- Shuts one end of a squeegee's suction chamber, so that air enters through the front blade and not from the side.
- Datum: the working floor, z up.
- The chamber lies between two blades of 3 mm natural rubber sheet, 20 mm apart; their tops are at z 22.
- The blades' holder ends in a flat face, 20 mm wide, from z 11 upward, with a 2.3 mm pilot hole at z 17 on the middle line.
- The blades run 4 mm past that face.
- The flap should touch the floor without carrying load.
- Suction up to 7 kPa. Dirty water, detergent, grit.
- Replaced together with the blades. 4,000 a year for new machines.

This is a wiping seal with straight edges, so it is die cut from the same 3 mm natural rubber sheet as the blades. It needs no mould, and it lies within the 4 mm that they run past the holder.

It is 20 mm wide and fills the space between the blades. It is 22.5 mm high, from the blades' tops to 0.5 mm below the floor line, so it just wipes and bends instead of standing on its edge.

One 3.3 mm hole at z 17 takes a 2.9 mm tapping screw into the holder. The 11 mm below the holder hang free. Suction pulls on them with only 0.007 N/mm² x 20 x 11 = 1.5 N, and the blades guide both edges. The piece is the same both ways round, so it fits either end.

The part in CadQuery (millimetres):

```python
"""End flap. Shuts the chamber between the blades, so that the air comes in by the front blade's slots.

Here y points up, and the working floor lies at y = 14; z points outward from the holder's end face.
"""

import cadquery as cq

CLEAR = {3: 3.4, 4: 4.5, 5: 5.5, 6: 6.6, 2.9: 3.3, 3.5: 4}  # clearance hole for each screw
HOLDER_W = 20
BLADE_T = 3
BLADE_TOP = 36
BLADE_SCREW_Z = 31
FLAP_Z = 13.5

flap = (
    cq.Workplane("XY", origin=(0, FLAP_Z, 0))
    .box(HOLDER_W, BLADE_TOP - FLAP_Z, BLADE_T, centered=(True, False, False))
    .faces(">Z")
    .workplane(origin=(0, BLADE_SCREW_Z, BLADE_T))
    .hole(CLEAR[2.9])
)

result = flap
```
